Close the top of a clean-air cabinet, so that room dust can't get in round its filters; twenty are needed a year. The upper edges of the cabinet's fascias form a level rectangle, 2,770 mm long and 1,400 deep, and two filter units rise through this plane side by side, each 1,078 x 575 mm, with centres 540 mm left and right of the cabinet's middle and 548 mm behind its front face. The units stand on the frame below and are lifted straight up for replacement, so the part carries only itself, indoors, and nobody steps on it.

The roof is drawn as one flat sheet, stiffened by a steel angle. The sheet is DC01, 1.2 mm thick, laser cut and powder coated with the frame that it is welded into. At 2,770 x 1,400 mm it comes out of a standard 3,000 x 1,500 sheet without a joint that could leak dust.

The two filter cases together measure 2,158 x 575 mm. A single opening of 2,162 x 579 leaves 2 mm all round, enough to lift a unit out straight and little enough to tape over. Two openings would need a web between them, and the cases stand only 2 mm apart.

The sheet alone doesn't keep dust out: it leaves these 2 mm gaps open, and when the fans stand still, dust can fall through them past the filters. So once the units stand in place, aluminium tape 40 mm wide closes the gap round both cases and the joint between them. It is renewed whenever a unit is replaced.

The opening lies 152 mm forward of the sheet's middle, which leaves 258.5 mm of sheet in front, 562.5 behind and 304 at each end. Outer and inner corners have a 2 mm radius. The sheet weighs about 25 kg, and the roof with its angle about 30.

By itself, the sheet is too limp behind the opening. As a cantilever from the rear fascia, 562.5 mm of 1.2 mm steel sags about 35 mm at its free edge under its own weight; the ends, 2,770 mm apart, lessen this but can't hold the edge level. So a steel angle of 40 x 40 x 3 mm, 2,770 long, is stitch welded on top from end to end, 25 mm behind the opening, which leaves the tape flat sheet to stick to. Borne by the end fascias, the angle sags about 5 mm with its share of the sheet, and it adds 5 kg.

CAD program (CadQuery, mm):

```python
"""Roof. The origin is the middle of the sheet's underside; the cabinet's front lies toward -Y."""

import cadquery as cq

LENGTH, DEPTH = 2770, 1400
FFU_L = 1078
FFU_W = 575
FFU_Y = 548
FFU_X = 540
SKIN = 1.2
ANGLE, ANGLE_T = 40, 3
ANGLE_BACK = 25  # from the opening to the angle; the tape needs this room


def plate(length, width, thickness, corner):
    """A plate from z = 0 up, with round corners."""
    return (
        cq.Workplane("XY")
        .rect(length, width)
        .extrude(thickness)
        .edges("|Z")
        .fillet(corner)
    )


roof = plate(LENGTH, DEPTH, SKIN, 2)
opening = plate(2 * FFU_X + FFU_L + 4, FFU_W + 4, SKIN, 2)  # the gap round the filter cases is taped over
roof = roof.cut(opening.translate((0, FFU_Y - DEPTH / 2, 0)))

# The stiffening angle, stitch welded on top: one leg lies on the sheet, the other stands at its rear
angle_y = FFU_Y - DEPTH / 2 + FFU_W / 2 + 2 + ANGLE_BACK
angle = (
    cq.Workplane("YZ", origin=(0, angle_y, SKIN))
    .polyline([
        (0, 0),
        (ANGLE, 0),
        (ANGLE, ANGLE),
        (ANGLE - ANGLE_T, ANGLE),
        (ANGLE - ANGLE_T, ANGLE_T),
        (0, ANGLE_T),
    ])
    .close()
    .extrude(LENGTH / 2, both=True)
)

result = roof.union(angle)
```
